A locking pin and a moulding window pierce the flange of an outdoor charging socket; both need closing from behind. Datum: the socket's axis on the flange's back, z rearward, y up.

1. Pin: 5 mm steel, sliding 20 mm. Its axis crosses z = 1.2 mm at y = 43 mm and rises 6 degrees rearward. Its hole in the flange is 6.4 mm wide, centred at y = 42.4 mm.
2. Window: 11.9 mm wide, centred on x = 0, from a 24.8 mm radius about the datum up to y = 29.7 mm. It narrows slightly inward and is deep.
3. A pad 15 mm wide, reaching up to y = 49 mm, clamps the part at 2.4 mm from the flange.
4. A round rim, 47 mm across, stands behind the flange about the datum.
5. Spray, -30 to +50 °C.
6. 20,000 a year.

Both openings lie under one pad, so one EPDM moulding closes both and can't be fitted without either. It is parted at its back face, away from the sealing edges.

- **Sheet:** 2.4 mm thick, the same as the gap, so the pad locates it without crushing it. It is 15 mm wide like the pad and is cut to a 23.8 mm radius to clear the rim.
- **Pin seal:** a ring with a 4.4 mm lip wipes the 5 mm pin, 0.3 mm a side. The thin lip follows the slanted pin.
- **Beads:** round the pin hole the ring is 3 mm thick, squeezed 20% between flange and pad. They reach full height at a 3.8 mm radius, outside the flange's hole.
- **Bung:** a 3 mm deep plug enters the window. It is 12.5 mm wide at its root, about 0.3 mm a side over the window, and tapers 6 degrees so that it starts easily.

CAD program (CadQuery, mm):

```python
"""Lock seal. A bung for the flange's moulding window, and a beaded ring whose lip wipes the lock pin; z from the flange's back"""

from math import radians, tan
import cadquery as cq

FLANGE_T = 4
AC_SHROUD = 50
CATCH_W = 11.4
CATCH_TOP = 29.5
LOCK_Y = 42.1
LOCK_D = 5
LOCK_REST = 3
LOCK_TILT = 6
GASKET_T = 3
GASKET_GAP = 2.4
PLATE_T = 3
REAR_D = 47
PAD_W = 15

r, bead, middle = LOCK_D / 2, (GASKET_T - GASKET_GAP) / 2, GASKET_GAP / 2
y = LOCK_Y + (LOCK_REST + FLANGE_T + middle) * tan(radians(LOCK_TILT))
half = [(r - 0.3, middle - 0.3), (r + 0.8, 0), (r + 1.3, -bead), (r + 2.3, -bead), (r + 2.8, 0)]

shroud_r = (AC_SHROUD - 1.1) / 2
shroud = cq.Solid.makeCone(
    shroud_r,
    shroud_r + PLATE_T * tan(radians(6)),
    PLATE_T,
    pnt=cq.Vector(0, 0, 0),
    dir=cq.Vector(0, 0, -1),
)
bung = (
    cq.Workplane("XY")
    .center(0, CATCH_TOP + 0.55 - 8 / 2)
    .rect(CATCH_W + 1.1, 8)
    .extrude(-PLATE_T, taper=6)
    .cut(cq.Workplane(obj=shroud))
)

pad = (
    cq.Workplane("XY")
    .center(0, y + 6 - 30 / 2)
    .rect(PAD_W, 30)
    .extrude(GASKET_GAP)
    .edges("|Z")
    .fillet(4)
    .cut(cq.Workplane("XY").circle(REAR_D / 2 + 0.3).extrude(GASKET_GAP))
    .cut(cq.Workplane("XY").center(0, y).circle(r + 2.8).extrude(GASKET_GAP))
)

ring = (
    cq.Workplane("XZ", origin=(0, y, 0))
    .polyline(half + [(x, GASKET_GAP - z) for x, z in half[::-1]])
    .close()
    .revolve(360, (0, 0), (0, 1))
)

result = bung.union(pad).union(ring)
```
